- Role: carry a switch box, under 2 kg, above a valve actuator, with its shaft in line with the actuator's.
- Datum: the actuator's top face, z 0, and the spindle axis.
- Switch box: stands at z 33 on four feet tapped M6, on a 50 mm circle at 45°. The bolts come from below, with 12 mm washers.
- The box's shaft passes down the middle, with an 18.5 mm clip on it at that height.
- Two bracket feet, already on the actuator: upright leaves facing each other at y ±29.5, 50 mm wide and 29 high. Each has 5.5 mm wide slots for M5 bolts at x ±17, their round ends centred at z 10 and 21.5.
- An indicator cap, 42 mm across, turns below, up to z 20.
- Pipe vibration; damp air.
- 2,000 needed a year.

A U of 1.9 mm DC01 sheet, laser cut and bent twice, does the job without a press tool. It is painted against damp.

The legs' outer faces are 59 mm apart, so the U drops between the two feet and lies flat on both. The legs reach down to z 12. Their 5.5 mm bolt holes are at z 20, within the feet's slots, which take up height errors.

The top has four 6.6 mm holes on the 50 mm circle. The bends begin 25.7 mm from the middle and the washers end at 23.7 mm, so the washers lie flat. In the 50 mm width they also stay just inside the edges.

A 22 mm centre hole passes the shaft and its 18.5 mm clip. Below the sheet, at z 31.1, an M6 head with its washer reaches down to about z 25.5, clear of the turning cap.

The model, in FreeCAD:

```python
"""Bracket bridge."""

import math

import FreeCAD as App
import Part
from FreeCAD import Vector

DOWN = Vector(0, 0, -1)
FAR = Vector(0, 1, 0)


def polar(r, angle, z):
    return Vector(r * math.cos(math.radians(angle)), r * math.sin(math.radians(angle)), z)


def circle_of(d, z, first=45):
    return [polar(d / 2, first + 90 * k, z) for k in range(4)]


ACTUATOR_Z = 300
BRIDGE_Z = 420
F05 = 50
SHEET = 1.9
ACT_FOOT = -41
ACT_TOP = 46
BORE_Z = ACTUATOR_Z - ACT_FOOT
BRACKET_W = 50
BRIDGE_Y = 29.5
BRIDGE_LEG = 21
BRIDGE_H = BRIDGE_Z - BORE_Z - ACT_TOP
JOIN_X = 17
JOIN_Z = 20
BRIDGE_HOLE = 22


def drill(shape, spots, way, d, depth):
    return shape.cut([Part.makeCylinder(d / 2, depth, p, way) for p in spots])


def bent_sheet(points, width, thick=SHEET):
    """Sheet along x whose outer face runs through corners (y, z), turning left."""
    outer = [Vector(-width / 2, y, z) for y, z in points]
    ways = [Vector(1, 0, 0).cross(b - a).normalize() * thick for a, b in zip(outer, outer[1:])]
    inner = [p + a + b for p, a, b in zip(outer, [Vector(), *ways], [*ways, Vector()])]
    profile = Part.Face(Part.makePolygon(outer + inner[::-1] + outer[:1]))
    sheet = profile.extrude(Vector(width, 0, 0))
    for corners, radius in ((outer, 2 * thick), (inner, thick)):
        middles = [p + Vector(width / 2, 0, 0) for p in corners[1:-1]]
        bends = [e for e in sheet.Edges if any((e.CenterOfMass - m).Length < 1e-4 for m in middles)]
        sheet = sheet.makeFillet(radius, bends)
    return sheet


bridge = bent_sheet([(BRIDGE_Y, BRIDGE_H - BRIDGE_LEG), (BRIDGE_Y, BRIDGE_H), (-BRIDGE_Y, BRIDGE_H), (-BRIDGE_Y, BRIDGE_H - BRIDGE_LEG)], BRACKET_W)
leg_corners = [
    e for e in bridge.Edges
    if abs(e.CenterOfMass.z - (BRIDGE_H - BRIDGE_LEG)) < 1e-4 and abs(e.Length - SHEET) < 1e-4
]
bridge = bridge.makeFillet(3, leg_corners)
bridge = drill(bridge, circle_of(F05, BRIDGE_H), DOWN, 6.6, SHEET)
bridge = drill(bridge, [Vector(0, 0, BRIDGE_H)], DOWN, BRIDGE_HOLE, SHEET)
bridge = drill(bridge, [Vector(x, -BRIDGE_Y, JOIN_Z) for x in (-JOIN_X, JOIN_X)], FAR, 5.5, 2 * BRIDGE_Y)

result = bridge
Part.show(result)
```
